- Holds the front arm of a sheet-metal side cover to the base of a bench machine. Each machine has two, so 400 a year.
- Datum: the line where the base's upright outer face meets the level underside of the cover's top sheet.
- The base has two M6 threads, 60 mm apart and 40.5 mm below the datum.
- The cover's sheet has two 4.5 mm holes, also 60 mm apart, 16 mm out from the base. M4 screws come down through them, with no access from below.
- Room: the hollow arm is 45 mm wide and over 100 mm deep.
- Load: a person leaning on the arm, 200 N downward at the M4 screws.
- Dry indoor air.

Two faces at a right angle, with two screws in each, call for a piece of angle. Stock 50 x 30 x 5 mm angle in 6063-T6 needs no tooling: it is sawn to 90 mm, drilled and tapped.

The 50 mm leg hangs down the base and leaves 9.5 mm below the centres of the M6 holes. The 30 mm leg lies under the cover and leaves 14 mm outside the M4 holes. Since no nut can be held inside the arm, the M4 threads are cut in the leg itself, where 5 mm gives seven turns.

The 200 N acts 11 mm from the inside of the upright leg: 200 x 11 / (90 x 5² / 6) = 6 MPa, so the stock wall is ample.

The model, in build123d:

```python
"""Cover bracket. Stock angle inside the side cover's front arm, under its top sheet.

Drawn upside down: the origin lies on the datum, midway along the bracket; z points down in the machine, and y out from the base.
"""

import itertools
from build123d import *

RIGHT = (1, 0, 0)
REAR = (0, 1, 0)
UP = (0, 0, 1)
CLEARANCE = {3: 3.4, 4: 4.5, 5: 5.5, 6: 6.6, 8: 9}
SHEET = 1.5
BASE_X = 276
DECK_Z = 132
WEB_Z = (32, 90)
BRACKET_L = 90
BRACKET_ANGLE = (30, 50, 5)
BRACKET_PITCH = 60
COVER_SCREW_X = 292


def both(half, about=0):
    return (about - half, about + half)


def grid(*axes):
    """Every combination of the given coordinates; each is one number or several."""
    return list(itertools.product(*([a] if isinstance(a, (int, float)) else a for a in axes)))


def seats(points, way, frames=(Location(),)):
    """A place at each point of each frame, with its z axis along way."""
    return [frame * Location(Plane(point, z_dir=way)) for frame in frames for point in points]


def boss(points, way, d, length, mode=Mode.ADD):
    with Locations(*seats(points, way)):
        Cylinder(d / 2, length, align=(Align.CENTER, Align.CENTER, Align.MIN), mode=mode)


def holes(points, way, d, depth):
    boss(points, way, d, depth, Mode.SUBTRACT)


def outline(corners):
    """A sketch through corners (x, y) or (x, y, radius)."""
    if sum(a[0] * b[1] - a[1] * b[0] for a, b in zip(corners, [*corners[1:], corners[0]])) < 0:
        corners = corners[::-1]
    with BuildSketch() as shape:
        Polygon(*[c[:2] for c in corners], align=None)
        for x, y, radius in (c for c in corners if len(c) == 3):
            fillet(shape.vertices().sort_by_distance((x, y, 0))[0], radius)
    return shape.sketch


def prism(sketch, axis, span, mode=Mode.ADD):
    """Extrudes a sketch in (y, z), (x, z) or (x, y) over a span of the axis "X", "Y" or "Z"."""
    plane, way = {"X": (Plane.YZ, RIGHT), "Y": (Plane.XZ, REAR), "Z": (Plane.XY, UP)}[axis]
    extrude(Pos(Vector(way) * span[0]) * (plane * sketch), amount=span[1] - span[0], dir=way, mode=mode)


def angle_section(width, height, wall):
    return outline([(0, 0), (width, 0), (width, wall), (wall, wall), (wall, height), (0, height)])


wall = BRACKET_ANGLE[2]
with BuildPart() as part:
    prism(angle_section(*BRACKET_ANGLE), "X", both(BRACKET_L / 2))
    holes(grid(both(BRACKET_PITCH / 2), COVER_SCREW_X - BASE_X, 0), UP, 4, wall)
    holes(grid(both(BRACKET_PITCH / 2), 0, DECK_Z - SHEET - WEB_Z[1]), REAR, CLEARANCE[6], wall)

result = part.part
```
